- Job: protect a cable harness where it passes through a cast crossbeam into a hollow side beam of a spraying drone.
- Opening: 17 × 20 mm with 5 mm corner radii at the side beam's end. It widens by 1.5° a side over its 5.6 mm depth, up to a flat outer face.
- Directly behind the narrow end stands the beam's sawn end. Its clear way is 14 mm wide, in line with the opening's 17 mm side.
- On the outer face, screw bosses leave 24 mm clear along the opening's long side.
- Harness: two 10-gauge power leads, thin signal wires and a 1.8 mm coaxial cable. It enters at an angle and shakes in flight.
- Environment: outdoors, with dust and traces of farm chemicals.
- Needed: 80,000 a year.

The harness must touch neither the casting nor the beam's sawn edge behind it. I mould the grommet in EPDM, which is soft and stands weather.

Its body copies the opening: 17 × 20 mm at the inner end, with the same 1.5° taper over 5.6 mm. It pushes in from the outer face until a 1.5 mm flange stops it. The flange overlaps the opening by about 1.4 mm all round, so it is 23 mm long and clears the screw bosses. Adhesive holds it in.

The bore is 11.6 × 14.6 mm at the inner end. The beam's way is 14 mm wide, so the rubber stands 1.2 mm proud of its edge on each side. A bore 13.6 mm wide would stand only 0.2 mm proud. Soft rubber gives that much under a shaking harness, and the power leads could then chafe on the sawn edge. The two power leads, each about 5.5 mm thick, take 11 mm of the bore's 14.6 mm, and the thin cables pass beside them. The bore flares by 6° a side to about 13 × 16 mm at the mouth, which eases the bend where the harness comes in at an angle and also lets the core draw out.

The part in CadQuery (millimetres):

```python
"""Trunk grommet. z = 0 on the crossbeam's pad; its bore is narrower than the side beam's."""

import cadquery as cq

DRAFT = 1.5

CROSS_WALL = 2.6
BEAM_PAD = 3
TRUNK_WAY = (17, 20)


def pad(length, width, start, end, r, draft=DRAFT, inset=0):
    """A rounded pad from start to end, drawn in by inset, which narrows by the draft."""
    outline = cq.Sketch().rect(length - 2 * inset, width - 2 * inset).vertices().fillet(r - inset)
    return cq.Workplane("XY", origin=(0, 0, start)).placeSketch(outline).extrude(end - start, taper=draft)


deep = -BEAM_PAD - CROSS_WALL
result = (
    pad(*TRUNK_WAY, deep, 0, r=5, draft=-DRAFT)
    .union(pad(*TRUNK_WAY, 0, 1.5, r=5, inset=-1.5))
    .cut(pad(*TRUNK_WAY, deep, 1.5, r=5, draft=-6, inset=2.7))  # 1.2 a side inside the beam's way
)
```
